On a drone's two antenna horns a satellite antenna lies on a flat dish, 58 mm square with 12 mm corners, and needs a cover that keeps out rain and sun but lets radio signals through. From the dish's top face, the antenna has a round base 38 mm across and stands 7.2 mm high in the middle; an O-ring of 42 x 1.5 mm lies round it in a groove 1.15 mm deep, and two 2.2 mm tapping screws come up through the dish at (21, 21) and (-21, -21), reaching 5.5 mm above it. The yearly need is 300.

Metal or carbon would blind the antenna, so the cap is plastic. At 300 a year, resin printing makes the inner walls without a mould. How long the bare resin stands the sun is to be tested.

The outside follows the dish: 58 mm square and 16 mm high, tapering by 2°, with a 4 mm radius at the top and a 1.4 mm wall. The square rim is not the seal. A round wall inside it, 42 mm in bore and 45 mm outside, stands exactly over the O-ring and squeezes it by 0.35 mm. It clears the antenna's base by 2 mm all round.

The two screw bosses are 6 mm across and stand in opposite corners, outside the ring, so water in a screw hole can't reach the antenna. Their holes are 1.7 mm wide for the 2.2 mm thread, and 8 mm deep for the 5.5 mm of screw.

CAD program (FreeCAD, mm):

```python
"""Antenna cap."""

import math

import FreeCAD as App
import Part
from FreeCAD import Vector

HEAD_W = 58
HEAD_H = 20
HEAD_CORNER = 12
DISH_T, CAP_WALL, CAP_SCREW = 4, 1.4, 21
HEAD_RING = (42, 1.5)  # O-ring
TAPER = math.radians(2)


def rounded(z, width, length, radius):
    x, y = width / 2 - radius, length / 2 - radius
    centres = [(x, y), (-x, y), (-x, -y), (x, -y)]
    arcs = [
        Part.makeCircle(radius, Vector(cx, cy, z), Vector(0, 0, 1), 90 * i, 90 * i + 90)
        for i, (cx, cy) in enumerate(centres)
    ]
    outline = []
    for i, arc in enumerate(arcs):
        start = arc.valueAt(arc.LastParameter)
        following = arcs[(i + 1) % 4]
        end = following.valueAt(following.FirstParameter)
        outline += [arc, Part.makeLine(start, end)]
    return Part.Wire(outline)


def tapered(width, corner, height, edge_radius):
    """Tapered block on z = 0 with its top edges rounded."""
    inset = height * math.tan(TAPER)
    top = rounded(height, width - 2 * inset, width - 2 * inset, corner - inset)
    block = Part.makeLoft([rounded(0, width, width, corner), top], True, True)
    top_edges = [e for e in block.Edges if e.CenterOfMass.z > height - 0.01]
    return block.makeFillet(edge_radius, top_edges)


height, bosses = HEAD_H - DISH_T, [(CAP_SCREW, CAP_SCREW), (-CAP_SCREW, -CAP_SCREW)]
wall = CAP_WALL / math.cos(TAPER)  # wall thickness measured horizontally
cap = tapered(HEAD_W, HEAD_CORNER, height, 4)
cap = cap.cut(tapered(HEAD_W - 2 * wall, HEAD_CORNER - wall, height - CAP_WALL, 4 - CAP_WALL))

# a round wall bears on the O-ring
depth = height - CAP_WALL / 2
ring = Part.makeCylinder(HEAD_RING[0] / 2 + 1.5, depth).cut(
    Part.makeCylinder(HEAD_RING[0] / 2, depth)
)
posts = [Part.makeCylinder(3, depth, Vector(x, y, 0)) for x, y in bosses]
cap = cap.multiFuse([ring] + posts).removeSplitter()

for x, y in bosses:
    cap = cap.cut(Part.makeCylinder(0.85, 8, Vector(x, y, 0)))

result = cap
Part.show(result)
```
